Each screw terminal of a relay socket needs a thread beneath its brass contact pad, which makes 1.6 million a year. The screw is 6-32 UNC (3.5 mm, 0.794 mm pitch), tightened to 0.8 N·m. Measured down from the pad's underside, its tip reaches 5.75 mm when the clamp is empty and 3.7 mm over the thickest wire. The part sits in a plastic housing, in a space centred on the screw that narrows upward from 8.75 × 7.15 mm to 8.54 × 6.94 mm. It must not turn there, nor rise through the 7.1 × 6.9 mm window above it when a wire is lifted. A plastic support can bear on it from below. The air is that of a closed cabinet.

At 0.8 N·m the screw pulls with about 1,140 N, so the thread is steel. At 1.6 million a year the blank is cold headed from C10C, then pierced, tapped and zinc plated.

The thread is 3.6 mm long, 4.5 turns. The screw still reaches through it over the thickest wire, where its tip stands 3.7 mm down.

Only the top 1.6 mm is a flange, 8.5 × 6.9 mm. Its length resists turning: 0.8 N·m across 8.5 mm puts about 94 N on each end. It also overhangs the window by 0.7 mm a side, which stops the nut rising. Below it the metal shrinks to a round 5.6 mm collar with 1 mm of wall round the thread. The flange's underside is left free for the support.

The part in build123d (millimetres):

```python
"""Terminal nut. z = 0 is the collar's lower end; the flange's top, at z = NUT_T, meets the pad's underside."""

from build123d import *

THREAD_D = 3.5
NUT_W, NUT_L, NUT_T, NUT_R, FLANGE_T, COLLAR_D = 8.5, 6.9, 3.6, 0.3, 1.6, 5.6


def level(z):
    return Plane.XY.offset(z)


with BuildPart() as nut:
    with BuildSketch():
        Circle(COLLAR_D / 2)
    extrude(amount=NUT_T)
    with BuildSketch(level(NUT_T)):
        RectangleRounded(NUT_W, NUT_L, NUT_R)
    extrude(amount=-FLANGE_T)
    Hole(THREAD_D / 2)

result = nut.part
```
